Behind the cooler of a tracked diesel machine, hot air must not turn back to the fan. Heights are from the deck's top, widths from the centre line.

- Close the section between the deck rails (inner edges 322 out, 10 thick), the guard's side sheets (438 out, inside frames that end 405 high) and, above them, a hoop: inside 448 out, 558 high, corner radius 148.
- It stands against the front of the tail plate, whose rim is at -10.
- The cooler's rear face lies 20 mm ahead of the tail plate, 720 wide, from 4 to 518 high. A 22 mm foam seal, 20 wide, goes between and should be squeezed to about 16.
- The guard slides in from behind. Its nuts, 16 across and 6 high, pass at heights 115 and 295.
- A lead needs a 12 mm grommet hole 400 to the right, 55 high.
- A ledge 470 wide, its top at 556, hangs half of a 25 kg hood on it.
- 40 a year.

This is a wall with one large window, so it is a flat laser-cut sheet of S235 that welds to its neighbours. Thickness follows from the seal: 4 mm leaves 16 mm to the cooler, which is the squeeze asked for. It also carries the ledge.

The window is 670 x 465 mm. With 20 mm of seal round it, the seal measures 710 x 505 mm and still lies wholly on the cooler's face.

The outline steps with what surrounds it. A tongue 643.6 mm wide drops between the deck rails and laps 10 mm down the tail plate, where it can be welded. The sides stand 437.5 mm out, 0.5 mm inside the guard. Above the frames the sheet widens to 447.9 mm and follows the hoop with 0.1 mm to spare. Notches 8 mm deep and 20 mm high let the guard's nuts pass.

The model, in build123d:

```python
"""Cooler bulkhead.

y runs to the machine's right and z up, with the deck's top at z = 785. The face toward the cooler lies at x = 0.
"""

import functools
import math
from build123d import *

S235 = "mild steel S235"
BLACK = "#1b1d24 paint"


def sin(angle):
    return math.sin(math.radians(angle))


def cos(angle):
    return math.cos(math.radians(angle))


def tan(angle):
    return math.tan(math.radians(angle))


def polar(reach, angle, about=(0, 0)):
    return about[0] + reach * cos(angle), about[1] + reach * sin(angle)


def rectangle(u0, u1, v0, v1, r=0):
    return [(u0, v0, r), (u1, v0, r), (u1, v1, r), (u0, v1, r)]


def symmetric(half):
    """An outline from its half at positive u."""
    return [*half, *((-p[0], *p[1:]) for p in reversed(half))]


def heading(a, b):
    return math.degrees(math.atan2(b[1] - a[1], b[0] - a[0]))


DECK_Z, DECK_T, DECK_EDGE = 785, 10, 322
RIM_Z = DECK_Z - DECK_T
HOOD_Y, SKIN, SHOULDER = 450, 2, 150
FRAME_T = 6
FRAME_Y = HOOD_Y - SKIN - FRAME_T
HOOD_Z = 1345
AIR_WALL_T = 4
AIR_WINDOW = (-335, 335, 815, 1280)
GUARD_T = 4
GUARD_BOLTS = [(1984, 900), (2071, 1080)]
STOP_LEAD_PORT = (400, 840)
STOP_LEAD_PORT_D = 12


def listed(title, make, **entry):
    make = functools.cache(make)
    make.title, make.entry = title, entry
    return make


def title_of(make):
    return make.__name__.removeprefix("make_").replace("_", " ").capitalize()


def made(material, finish, **more):
    return lambda make: listed(title_of(make), make, folder=make.__name__.removeprefix("make_"), material=material, finish=finish, **more)


def rounded(points):
    """A closed wire through corners (u, v) or (u, v, radius)."""
    corners, turns = [Vector(p[0], p[1]) for p in points], []
    for k, (here, point) in enumerate(zip(corners, points)):
        if len(point) < 3 or not point[2]:
            turns.append((here, here))
            continue
        back, on = (corners[k - 1] - here).normalized(), (corners[(k + 1) % len(points)] - here).normalized()
        half, r = back.get_angle(on) / 2, point[2]
        turns.append((here + back * (r / tan(half)), here + (back + on).normalized() * (r / sin(half) - r), here + on * (r / tan(half))))
    edges = []
    for k, turn in enumerate(turns):
        run = turn[0] - turns[k - 1][-1]
        assert run.dot(corners[k] - corners[k - 1]) > -1e-6, f"the radii before {points[k]} overlap"
        if run.length > 1e-6:
            edges.append(Edge.make_line(turns[k - 1][-1], turn[0]))
        if len(turn) == 3:
            edges.append(Edge.make_three_point_arc(*turn))
    return Wire(edges)


def profile(outline, holes=None, slots=(), windows=(), plane=Plane.XZ):
    """A sketch: an outline (or a diameter), less holes {d: spots}, slots (from, to, width) and windows."""
    with BuildSketch(plane) as sketch:
        if isinstance(outline, list):
            add(Face(rounded(outline)))
        else:
            Circle(outline / 2)
        for d, spots in (holes or {}).items():
            with Locations(*spots):
                Circle(d / 2, mode=Mode.SUBTRACT)
        openings = [*windows, *(slot(*s) for s in slots)]
        if openings:
            add([Face(rounded(opening)) for opening in openings], mode=Mode.SUBTRACT)
    return sketch.sketch


def slot(a, b, width):
    way, reach = heading(a, b), width / math.sqrt(2)
    return [(*polar(reach, way + turn, end), width / 2) for end, turn in ((b, -45), (b, 45), (a, 135), (a, 225))]


@made(S235, BLACK)
def make_cooler_bulkhead():  # keeps the cooler's hot air from going round to the fan again
    tongue, side, half, top = DECK_EDGE - 0.2, FRAME_Y - GUARD_T - 0.5, HOOD_Y - SKIN - 0.1, HOOD_Z - SKIN - 0.1
    notches = [(side - deep, z + up) for _, z in GUARD_BOLTS for deep, up in ((0, -10), (8, -10), (8, 10), (0, 10))]  # the guard's nuts pass here
    outline = [(tongue, RIM_Z - 10), (tongue, DECK_Z), (side, DECK_Z), *notches, (side, HOOD_Z - SHOULDER - 4), (half, HOOD_Z - SHOULDER - 4),
               (half, top, SHOULDER - SKIN)]
    with BuildPart() as part:
        extrude(profile(symmetric(outline), {STOP_LEAD_PORT_D: [STOP_LEAD_PORT]}, windows=[rectangle(*AIR_WINDOW, 10)], plane=Plane.YZ), AIR_WALL_T)
    return part.part


result = make_cooler_bulkhead()
```
